A quadcopter lands on its belly, on concrete. We want a replaceable skid under the tail; please design it.

It lies against the flat underside of the floor plate. Measured from the aircraft's centre, x forward, two M3 countersunk screws (head 6 mm across, 1.7 mm high) pass up through it at (−88, ±9.7) into posts above. They are tightened to 0.7 N m, about 1.2 kN each. They must not stand out below the skid.

Other screw heads stand 1.65 mm below the floor plate and must stay off the ground too. A cable tie crosses under the plate as far back as x = −66. The floor plate ends at x = −94 and is about 29 mm wide here.

The aircraft weighs up to 3.5 kg, half of it on this skid. Keep it light. Yearly need: 3,000.

A skid is a wearing plate, so it should be cheap and come off with its two screws. I cut it by laser from 2.5 mm aluminium 6061-T6, then drill, countersink and anodise it. The thickness leaves 2.5 − 1.65 = 0.85 mm under the neighbouring screw heads.

The countersinks are 6.4 mm across, so the 6 mm heads lie flush. At 90° they go 1.6 mm deep and leave a 0.9 mm land round the 3.2 mm hole. At least 1.5 mm of metal remains beside each countersink. A brittle laminate could split there under 1.2 kN; this alloy won't.

The outline spreads to about the floor plate's width, which steadies the aircraft on the ground, and stops at x = −72, behind the cable tie. A window between the screws takes out metal that carries little. The corners are rounded so that they don't catch on rough concrete.

CAD program (FreeCAD, mm):

```python
"""Tail guard. It lies here upside down: z = 0 is the face against the floor plate, and the countersinks, which face the ground in use, are up."""

import math
import FreeCAD as App
import Part
from FreeCAD import Vector

GUARD_T = 2.5
TAIL_POST = (-88, 9.7)
M3_CLEAR = 3.2
SUNK_HEAD_D = 6
SUNK_HEAD_RIM = 0.2
M3_SINK = SUNK_HEAD_D + 2 * SUNK_HEAD_RIM  # the heads lie flush; every countersink keeps a land of 0.9 and a rim of 1 or more
CORNER_R = 1.5
TAIL_GUARD_EDGE = [(-76, 0, 4), (-72, 9, 2), (-77, 15.3, 2), (-91, 14.4, 3), (-94.5, 7, 2), (-91, 0, 4)]
TAIL_GUARD_WINDOW = [(-79.5, 0), (-78, 5), (-88.5, 4), (-87.5, 0)]


def both_sides(*spots):
    return [(x, side * y) for x, y in spots for side in (1, -1)]


def whole(half):
    """The corners of a figure that is symmetric about X, from those of its left half."""
    return [*half, *[(c[0], -c[1], *c[2:]) for c in reversed(half) if c[1]]]


def figure(corners, radius=CORNER_R):
    """A polygon with rounded corners, as a face."""
    arcs = []
    for before, corner, after in zip([corners[-1], *corners], corners, [*corners[1:], corners[0]]):
        r = corner[2] if len(corner) > 2 else radius
        at = Vector(corner[0], corner[1], 0)
        back = (Vector(before[0], before[1], 0) - at).normalize()
        on = (Vector(after[0], after[1], 0) - at).normalize()
        half = math.acos(back.dot(on)) / 2
        middle = at + (back + on).normalize() * (r / math.sin(half) - r)
        arcs.append((at + back * (r / math.tan(half)), middle, at + on * (r / math.tan(half))))
    edges = []
    for a, b in zip(arcs, [*arcs[1:], arcs[0]]):
        edges.append(Part.Arc(*a).toShape())
        edges.append(Part.LineSegment(a[2], b[0]).toShape())
    return Part.Face(Part.Wire(edges))


edge = TAIL_GUARD_EDGE
window = TAIL_GUARD_WINDOW
post = TAIL_POST

up = Vector(0, 0, GUARD_T)
part = figure(whole(edge)).extrude(up).cut(figure(whole(window)).extrude(up))

sink_depth = (M3_SINK - M3_CLEAR) / 2  # 90 degree countersink
for x, y in both_sides(post):
    part = part.cut(Part.makeCylinder(M3_CLEAR / 2, GUARD_T, Vector(x, y, 0)))
    part = part.cut(Part.makeCone(M3_CLEAR / 2, M3_SINK / 2, sink_depth, Vector(x, y, GUARD_T - sink_depth)))

result = part
Part.show(result)
```
